- One half, split lengthways, of the last segment of a prosthetic little finger.
- Datum: middle axle; x to the tip, y outward from the split, z to the palm. The finger ends at x 38.
- Axle: 4 mm. The steel ears that carry it have their inner faces at y 5.35.
- A return spring of 6.65 mm inside diameter sits round the axle, centred on the split. Of its two 10 mm legs, one rests in the other half of this segment and one on the steel frame that has the ears.
- Link pin: 2 mm, at x 4.5, z 4.9, ending at y 3.5. The link and its bush flange reach y 1.35.
- A rubber pad is bonded to the palm side of the end.
- Joined to the other half by two 1.4 × 5 tapping screws, heads on this side.
- Up to 40 N on the pad at x 28 with the finger closed; about 300 N at the link pin, shared by both halves.
- Drops, sweat.
- 500 a year.

The half needs stiff bores, a thin wall and a finger's shape, so it is moulded in PA6 with 30% glass. Splitting the finger lengthways opens the spring and link space to the mould.

A lug ends at y 5.2, 0.15 mm inside the steel ear. With the 5.9 mm arbor that centres the spring, it gives the 4.15 mm axle bore a length of 5 mm. A boss round the link pin starts at y 1.5, 0.15 mm from the bush flange. Half of the 300 N on 2 × 2 mm of pin is 38 MPa.

The ends of the link slot lean 4°, because the mould's core shuts against its cavity there. Two hollows behind the slot thin the thick sections.

The outside is about 13 mm wide over both halves and bends toward the palm from half way, x 19, where a sloping seat takes the pad. The screw heads sit in deep counterbores at x 18.5 and 32.5.

CAD program (CadQuery, mm):

```python
"""Little fingertip outer half."""

import math
import cadquery as cq

TIP_PIN = (4.5, 4.9)
PIN_D = 2
AXLE_D = 4
LINK_T = 1.5
BUSH_FLANGE = 0.6
EAR_R = 4.3
LUG_OUT, LUG_IN, TIP_PIN_L, ARBOR_D, HOLLOW_Z = 5.2, 3.1, 7, 5.9, -3.3
SLOT_BACK_X, SLOT_PALM_X, SHUT_OFF = 4.8, 8.4, 4  # the ends of a fingertip's slot lean, as the mould's core shuts on its cavity there
SPRING_WIRE = 0.65
SPRING_R = 3.65
SPRING_LEG = 10


def belt(*circles, y=0):
    """The outline of a belt laid anticlockwise round circles (x, z, radius), drawn at y. A negative radius is a hollow."""
    normals = [
        math.atan2(b[1] - a[1], b[0] - a[0]) - math.acos((a[2] - b[2]) / math.dist(a[:2], b[:2]))
        for a, b in zip(circles, circles[1:] + circles[:1])
    ]

    def on(c, angle):
        return (c[0] + c[2] * math.cos(angle), c[1] + c[2] * math.sin(angle))

    sketch = cq.Workplane("XZ", origin=(0, y, 0)).moveTo(*on(circles[0], normals[-1]))
    for k, circle in enumerate(circles):
        start, end = normals[k - 1], normals[k]
        if k:
            sketch = sketch.lineTo(*on(circle, start))
        sweep_angle = (end - start) % math.tau if circle[2] > 0 else -((start - end) % math.tau)
        sketch = sketch.threePointArc(on(circle, start + sweep_angle / 2), on(circle, end))
    return sketch.close()


def disc(centre, d, low, high):
    """A round bar along y, from low to high."""
    return cq.Workplane("XZ", origin=(centre[0], low, centre[1])).circle(d / 2).extrude(low - high)


def blend(rows, x):
    """The row at x, on curves that pass through the rows and never overshoot them."""
    k = min(max(sum(r[0] <= x for r in rows) - 1, 0), len(rows) - 2)
    rates = [[(v - u) / (b[0] - a[0]) for u, v in zip(a, b)] for a, b in zip(rows, rows[1:])]
    slopes = [
        rates[0],
        *([2 * p * q / (p + q) if p * q > 0 else 0 for p, q in zip(a, b)] for a, b in zip(rates, rates[1:])),
        rates[-1],
    ]
    h = rows[k + 1][0] - rows[k][0]
    t = (x - rows[k][0]) / h
    return [
        (1 + 2 * t) * (1 - t) ** 2 * a + t * (1 - t) ** 2 * h * p + t * t * (3 - 2 * t) * b + t * t * (t - 1) * h * q
        for a, b, p, q in zip(rows[k], rows[k + 1], slopes[k], slopes[k + 1])
    ]


def arch(x, z0, z1, height, fullness=2.5, steps=10):
    """Half a section at x, from z1 over to z0, with draft at both feet, closed along y = 0."""
    middle, half, fine = (z0 + z1) / 2, (z1 - z0) / 2, []
    for k in range(401):
        c, s = math.cos(k * math.pi / 400), abs(math.sin(k * math.pi / 400))
        reach = (abs(c) ** fullness + s ** fullness) ** (-1 / fullness)
        h = height * s * reach
        fine.append((middle + (half - 0.03 * h) * c * reach, h))
    run = [0]
    for a, b in zip(fine, fine[1:]):
        run.append(run[-1] + math.dist(a, b))
    points = [cq.Vector(x, 0, z1)]
    for k in range(1, steps):
        target = run[-1] * k / steps
        i = sum(r <= target for r in run) - 1
        (a, b), (c, d) = fine[i], fine[i + 1]
        t = (target - run[i]) / (run[i + 1] - run[i])
        points.append(cq.Vector(x, b + (d - b) * t, a + (c - a) * t))
    points.append(cq.Vector(x, 0, z0))
    feet = [cq.Vector(0, up, -0.04).normalized() * (run[-1] / steps) for up in (1, -1)]
    edge = cq.Edge.makeSpline(points, tangents=feet, parameters=list(range(steps + 1)), scale=False)
    return cq.Wire.assembleEdges([edge, cq.Edge.makeLine(points[-1], points[0])])


def limb(rows, dome):
    """A smooth body along x through rows (x, z0, z1, half width), on one side of y = 0, with a domed end."""
    first, last = rows[0][0], rows[-1][0]
    count = round((last - dome - first) / 1.5)
    stations = [(first + (last - dome - first) * k / count, 1) for k in range(count + 1)]
    stations += [(last - dome + dome * math.sin(math.radians(a)), math.cos(math.radians(a))) for a in range(14, 85, 14)]
    wires = []
    for x, size in stations:
        _, z0, z1, half = blend(rows, x)
        middle, deep = (z0 + z1) / 2, (z1 - z0) / 2 * size
        wires.append(arch(x, middle - deep, middle + deep, half * size))
    return cq.Workplane(obj=cq.Solid.makeLoft(wires))


length = 38

# x, z0, z1, half width. The last 19 mm, half of this finger's tip, are bent toward the palm by about 20 degrees.
fingertip_rows = [
    (4, -5, 3.4, 6.3),
    (9, -5.5, 4.2, 6.5),
    (length / 2 - 5, -5.7, 6.6, 6.6),
    (length - 19, -5.3, 6.6, 6.5),
    (length - 15.5, -2.6, 8.6, 6.3),
    (length - 8, 0, 10.5, 6.1),
    (length, 2.2, 11, 5.2),
]
fingertip_screws = [(length - 5.5, 4.7), (length - 19.5, -1.5)]

half = limb(fingertip_rows, dome=6)

# the ear and the lug at the joint
relief = (
    cq.Workplane("XZ", origin=(0, LUG_OUT, 0))
    .polyline([(0, -8), (5, -8), (5, 0), (8.6, 9), (0, 9)])
    .close()
    .extrude(LUG_OUT - 9)
    .edges(cq.selectors.NearestToPointSelector((5, (LUG_OUT + 9) / 2, 0)))
    .fillet(8)
)
half = half.cut(relief)
half = half.union(belt((0, 0, EAR_R), (6, -0.4, 2.8), y=LUG_IN).extrude(LUG_IN - LUG_OUT))
half = half.union(
    belt((0.4, 0.6, 3.2), (6.5, 1.4, 2), (*TIP_PIN, 3), y=LUG_IN).extrude(LUG_IN - (TIP_PIN_L / 2 + 1.2))
)

# The slot for the cross link and the spring, a pocket like the one that takes the spring's leg in the other half, and the two hollows behind it.
lean = LUG_IN * math.tan(math.radians(SHUT_OFF))
for end, low, high in ((SLOT_BACK_X, -7, 0), (SLOT_PALM_X, 0, 10)):
    slot = (
        cq.Workplane("XY", origin=(0, 0, low))
        .polyline([(-6, 0), (end, 0), (end - lean, LUG_IN), (-6, LUG_IN)])
        .close()
        .extrude(high - low)
    )
    half = half.cut(slot)

floor = -SPRING_R - SPRING_WIRE / 2
half = half.cut(
    cq.Workplane("XY", origin=(0, 0, floor)).box(SPRING_LEG + 1, LUG_IN, 1 - floor, centered=False)
)

hollow = (
    cq.Sketch()
    .polygon([(9.4, HOLLOW_Z), (length - 23, HOLLOW_Z), (length - 23, 4), (9.4, 2), (9.4, HOLLOW_Z)])
    .vertices()
    .fillet(1.5)
)
half = half.cut(cq.Workplane("XZ").placeSketch(hollow).extrude(-4, taper=2))
half = half.cut(
    belt(
        (length - 15, 1.6, 1.7), (length - 9.6, 3.3, 1.4), (length - 16, 8.2, -5), (length - 20.4, 2.2, 1)
    ).extrude(-4, taper=2)
)

half = half.union(disc(TIP_PIN, 5, LINK_T / 2 + 0.15 + BUSH_FLANGE, LUG_IN))
half = half.union(disc((0, 0), ARBOR_D, 0.2, LUG_IN))  # centres the return spring

# the seat of the finger's pad
pad_seat = cq.Face.makeFromWires(
    cq.Wire.makePolygon(
        [
            cq.Vector(x + 0.02, -1, z + 0.02)
            for x, z in ((length + 2, 9.6), (length - 20, 3), (length - 24, 14), (length + 2, 14))
        ],
        close=True,
    )
)
pad_seat = pad_seat.fillet2D(5, [min(pad_seat.Vertices(), key=lambda v: v.Z)])
half = half.cut(cq.Workplane(obj=cq.Solid.extrudeLinear(pad_seat, cq.Vector(-0.2, 10, -0.2))))

# the axle, the tip's pin and the screws
half = half.cut(disc((0, 0), AXLE_D + 0.15, 0, 6))
half = half.cut(disc(TIP_PIN, PIN_D, 0, TIP_PIN_L / 2 + 0.1))
half = half.cut(disc(TIP_PIN, 1.4, 0, 6))
for x, z in fingertip_screws:
    screw = (
        cq.Workplane("XY", origin=(x, 0, z))
        .polyline([(0, 0), (0.8, 0), (0.8, 2), (1.42, 2), (1.52, 8), (0, 8)])
        .close()
        .revolve(360, (0, 0, 0), (0, 1, 0))
    )
    half = half.cut(screw)

result = half
```
